A lifting frame's cross tube rests on a rail at each end, and must come off again for service. This part is the tube's foot.

- Datum: the foot's centre; y runs along the rail.
- Below: a flat pad, 150 wide and 410 long, with M12 threads at x ±50, y ±170 and 10 mm dowel holes at x 0, y ±170.
- Above: a welded steel tube 200 mm wide (y ±100) crosses the whole foot. Upright 8 mm braces, also welded on, run out from it along both long edges to y ±188; their inner faces are at x ±67.
- Screws carry 24 mm washers and are driven from above.
- Load: a tipping moment of up to 3 kN m about x.
- Indoors, oily dust.
- 120 a year.

The moment pulls on the screws at one end: 3 kN m / 0.34 m = 8.8 kN, or 4.4 kN each. Each screw sits 17 mm from a brace, so the plate bends locally with 75 N m. Over some 50 mm of width, 12 mm of S355 sees about 62 MPa.

The foot is a flat plate, 150 × 390 × 12 mm, cut by laser because it has no shape that needs more. S355 welds readily to the tube and braces. The four screw holes are 13.5 mm, so the plate can shift until the frame sits right. The two 10 mm dowel holes then fix it, and are reamed together with the pad.

A window of 80 × 150 mm lies wholly under the tube, with 25 mm of plate left to the tube's edge at each end. It saves 1.1 kg.

The part in CadQuery (millimetres):

```python
"""Pedestal plate."""

import cadquery as cq

PEDESTAL = (150, 390, 12)
PEDESTAL_HOLES = (100, 340)
PEDESTAL_WINDOW = (80, 150)
DOWEL_D = 10
SIDES = (-1, 1)
CLEAR = {3: 3.4, 4: 4.5, 5: 5.5, 6: 6.6, 8: 9, 10: 11, 12: 13.5, 16: 17.5}


def pedestal_dowels():
    return [(0, s * PEDESTAL_HOLES[1] / 2) for s in SIDES]


sizes = PEDESTAL
window = PEDESTAL_WINDOW
hole = CLEAR[12]

plate = cq.Workplane("XY").rect(*sizes[:2]).extrude(sizes[2]).edges("|Z").fillet(2)
opening = cq.Workplane("XY").rect(*window).extrude(sizes[2]).edges("|Z").fillet(20)

result = (
    plate.cut(opening)
    .copyWorkplane(cq.Workplane("XY", origin=(0, 0, sizes[2])))
    .rarray(*PEDESTAL_HOLES, 2, 2)
    .hole(hole)
    .copyWorkplane(cq.Workplane("XY", origin=(0, 0, sizes[2])))
    .pushPoints(pedestal_dowels())
    .hole(DOWEL_D)
)
```
